- Joins a mower's blade motor to its removable cutting disc; runs at 2,400 rpm in wet grass.
- Datum: top of the clamped stack of disc and cover ring, on the spindle axis.
- Above: the motor's 10 mm shaft ends at +2.5 mm and has a 3 mm cross hole at +7.5. A lip seal for a 20 mm shaft sits from +13.5 to +20.5. The motor's boss starts at +22.
- Below: the stack is 5.5 mm thick, with hexagonal holes 19.2 mm across flats. An M10 lock nut inside a hand nut lies from -8.5 to -19.9; the hand nut ends at -22.5.
- Torque: 0.5 N m cutting, about 3.3 N m at the start of braking.
- The disc must come off without disturbing the seal.
- 20,000 a year.

Everything here must run true to the motor shaft, so I turn it from 303 stainless bar, which resists wet grass. Bore and track are cut in one chucking. Bare 303 would be too soft for the seal, though: at 2,400 rpm the lip rubs at 2.5 m/s, with dirt about, and wants at least 55 HRC, while 303 has about 20 and cannot be hardened. The lip would wear a groove and leak. So the track, from +12 mm up, is turned to 19.9 mm, hard-chromed and ground back to 20 mm on an arbor in the bore, which keeps it true. That leaves 0.05 mm of chrome, at over 60 HRC. The wheel plunges straight in, since a spiral left by grinding could pump water past the lip. Bore, pin holes, hexagon and thread are masked and keep their sizes.

A 3 mm pin through shaft and hub carries the torque. At 3.3 N m each end of the pin sees 330 N, or 47 MPa in shear. Its holes are 2.97 mm, so it stays put.

The stack is pressed against a rim 27 mm across. Below the rim a hexagon, 19 mm across flats, drives disc and ring, so the thread only clamps. The hexagon is 5 mm long, half a millimetre shorter than the stack, and the nut therefore tightens on the disc and never on the hub.

The M10 stub ends at -21.5 mm, through the lock nut but still inside the hand nut. A relief of 8 mm diameter lets the thread run out before the hexagon.

The model, in build123d:

```python
"""Disc hub, drawn about the spindle axis; the brief's datum, the top of the clamped stack, is at z = 63.5."""

import math
from build123d import *

SUB = Mode.SUBTRACT


def tan(degrees):
    return math.tan(math.radians(degrees))


def polar(r, degrees):
    return r * math.cos(math.radians(degrees)), r * math.sin(math.radians(degrees))


def shifted(points, by):
    """An anticlockwise outline of (x, y, corner radius), moved outward."""
    out = []
    for a, p, b in zip([points[-1], *points], points, [*points[1:], points[0]]):
        u, v = Vector(p[0] - a[0], p[1] - a[1]).normalized(), Vector(b[0] - p[0], b[1] - p[1]).normalized()
        step = Vector(u.Y + v.Y, -u.X - v.X) * (by / (1 + u.dot(v)))
        radius = p[2] if len(p) > 2 else 0
        out.append((p[0] + step.X, p[1] + step.Y, max(radius + math.copysign(1, u.cross(v).Z) * by, 0.3) if radius else 0))
    return out


def outline(points, by=0.0, z=0.0):
    """The closed wire through (x, y, corner radius), moved outward by some millimetres, at a height."""
    turn = sum(a[0] * b[1] - b[0] * a[1] for a, b in zip(points, [*points[1:], points[0]]))
    points = shifted(points if turn > 0 else points[::-1], by)
    corners = []
    for a, p, b in zip([points[-1], *points], points, [*points[1:], points[0]]):
        here = Vector(p[0], p[1], z)
        u, v = (Vector(q[0] - p[0], q[1] - p[1]).normalized() for q in (a, b))
        half = math.radians(u.get_angle(v) / 2)
        back = p[2] / math.tan(half)
        corners.append((here + u * back, here + (u + v).normalized() * (p[2] / math.sin(half) - p[2]), here + v * back) if p[2] else (here, None, here))
    edges = []
    for (start, middle, end), following in zip(corners, [*corners[1:], corners[0]]):
        edges += [Edge.make_three_point_arc(start, middle, end)] if middle is not None else []
        edges += [Edge.make_line(end, following[0])] if (following[0] - end).length > 1e-6 else []
    return Wire(edges)


def prism(points, z0, z1, draft=0.0, by=0.0):
    """An outline drawn from z0 to z1; it narrows toward z1 by the draft, in degrees."""
    if not draft:
        return Solid.extrude(Face(outline(points, by, z0)), (0, 0, z1 - z0))
    return Solid.make_loft([outline(points, by, z0), outline(points, by - abs(z1 - z0) * tan(draft), z1)], ruled=True)


def post(x, y, z0, z1, d, draft=0.0):
    """A round post or hole of diameter d at z0, which narrows toward z1 by the draft."""
    seat = Plane((x, y, z0), x_dir=(1, 0, 0), z_dir=(0, 0, z1 - z0))
    return Solid.make_cone(d / 2, d / 2 - abs(z1 - z0) * tan(draft), abs(z1 - z0), seat) if draft else Solid.make_cylinder(d / 2, abs(z1 - z0), seat)


def lathe(points):
    """A half section of (radius, z, corner radius), turned about z."""
    return Solid.revolve(Face(outline(points)).transform_shape(Plane.XZ.reverse_transform), 360, Axis.Z)


def turned(shape, plane):
    """A feature drawn about z, laid onto a plane."""
    return shape.transform_shape(plane.reverse_transform)


def hexagon(af):
    return [polar(af / 2 / math.cos(math.pi / 6), 60 * k) for k in range(6)]


PIN_D = 3
PIN_HOLE = PIN_D - 0.03
DISC_SEAT = 58
DRIVE_AF = 19
HUB_FLANGE = 63.5
HUB_TOP, HUB_D, HUB_PIN_Z, STUB_END, SPINDLE_END = 83.5, 20, 71, 42, 66  # the seal's track has HUB_D after hard-chroming and grinding
STUB_RELIEF, HUB_RIM = 8.0, 27

r, hex_low = HUB_D / 2, DISC_SEAT + 0.5
with BuildPart() as p:
    add(lathe([(0, STUB_END), (4, STUB_END), (5, STUB_END + 1), (5, hex_low - 3), (STUB_RELIEF / 2, hex_low - 3), (STUB_RELIEF / 2, hex_low), (0, hex_low)]))
    add(prism(hexagon(DRIVE_AF), hex_low, HUB_FLANGE))
    add(lathe([(0, HUB_FLANGE), (HUB_RIM / 2, HUB_FLANGE), (HUB_RIM / 2, HUB_FLANGE + 3), (r, HUB_FLANGE + 3), (r, HUB_TOP - 1), (r - 0.5, HUB_TOP), (0, HUB_TOP)]))
    add([post(0, 0, SPINDLE_END - 1, HUB_TOP + 1, 10), turned(post(0, 0, -15, 15, PIN_HOLE), Plane((0, 0, HUB_PIN_Z), z_dir=(0, 1, 0)))], mode=SUB)

result = p.part
```
